- Brings three phase terminals and a temperature sensor through the wall of a 48 V motor's aluminium housing, insulated and in place.
- Datum: middle of the housing's window on its outer face; z outward, x across the motor, y along it.
- Window: 16 (x) by 8.4 (y), corners R2.2, wall 2 mm at its thinnest. A circuit-board ring passes inside at z = -2.2.
- A cover over the window has a pocket 17.8 by 8.5 with its floor at z = 2.2, which can hold the part down.
- Terminals: copper strip 2.8 by 0.8, wide side along x, at x = -5.5, 0 and 5.5. They must stay put while their leads are handled.
- Sensor: 1.6 mm round, at (0, 1.8), parallel to z. It slides to touch the winding, then is glued.
- Up to 37 A for 3 s; winding about 116 °C.
- 12,000 a year.

The part insulates three live strips next to a hot winding and holds them by their press fit, so I mould it in PA6-GF30 V0. It is a plug with a head, parted at the face that lies on the housing.

The plug is 15.9 by 8.3 mm and reaches in 2.1 mm, which stops 0.1 mm short of the board ring. The head is 17.6 mm long and overlaps the window by 0.8 mm at each end, so the part can't fall inward. It is 2.2 mm high and fills the space under the cover's pocket, which holds it without screws.

The three slots are 2.76 mm wide for the 2.8 mm strips and guide them over 4.3 mm. About 2.7 mm of plastic stands between phases. The sensor's hole is 1.7 mm, which leaves 0.1 mm for its glue. The web between it and the middle slot is only 0.55 mm, the thinnest place to fill.

The part in FreeCAD (millimetres):

```python
"""Terminal carrier. Its plug fits the window; its head lies between the housing and the cover."""

import FreeCAD as App
import Part
from FreeCAD import Vector

FRAME = 60
EDGE = 0.3
TERMINAL_T = 0.8
TERMINAL_W = 2.8
TERMINAL_GRIP = 0.04
TERMINAL_PITCH = 5.5
WINDOW = (16, 8.4)
WINDOW_R = 2.2
WINDOW_PLAY = 0.1
CARRIER_IN = 2.1
CARRIER_OUT = 2.2
CARRIER_W = 17.6
SENSOR_D = 1.6
SENSOR_BACK = 1.8
SENSOR_PLAY = 0.1
TERMINAL_XS = [k * TERMINAL_PITCH for k in (1, 0, -1)]  # V, U, W


def edges_at(shape, z):
    return [e for e in shape.Edges if abs(e.CenterOfMass.z - z) < 1e-4]


def rounded_block(width, depth, z0, z1, chamfer_z):
    """Centred block with rounded corners, chamfered around its end at chamfer_z."""
    block = Part.makeBox(width, depth, z1 - z0, Vector(-width / 2, -depth / 2, z0))
    block = block.makeFillet(WINDOW_R, edges_at(block, (z0 + z1) / 2))
    return block.makeChamfer(EDGE, edges_at(block, chamfer_z))


plug = [size - WINDOW_PLAY for size in WINDOW]
carrier = rounded_block(plug[0], plug[1], -CARRIER_IN, 0, -CARRIER_IN)
head = rounded_block(CARRIER_W, plug[1], 0, CARRIER_OUT, CARRIER_OUT)
carrier = carrier.fuse(head).removeSplitter()

slot_w = TERMINAL_W - TERMINAL_GRIP
for x in TERMINAL_XS:
    corner = Vector(x - slot_w / 2, -TERMINAL_T / 2, -FRAME / 2)
    carrier = carrier.cut(Part.makeBox(slot_w, TERMINAL_T, FRAME, corner))
carrier = carrier.cut(
    Part.makeCylinder((SENSOR_D + SENSOR_PLAY) / 2, FRAME, Vector(0, SENSOR_BACK, -FRAME / 2))
)

result = carrier
Part.show(result)
```
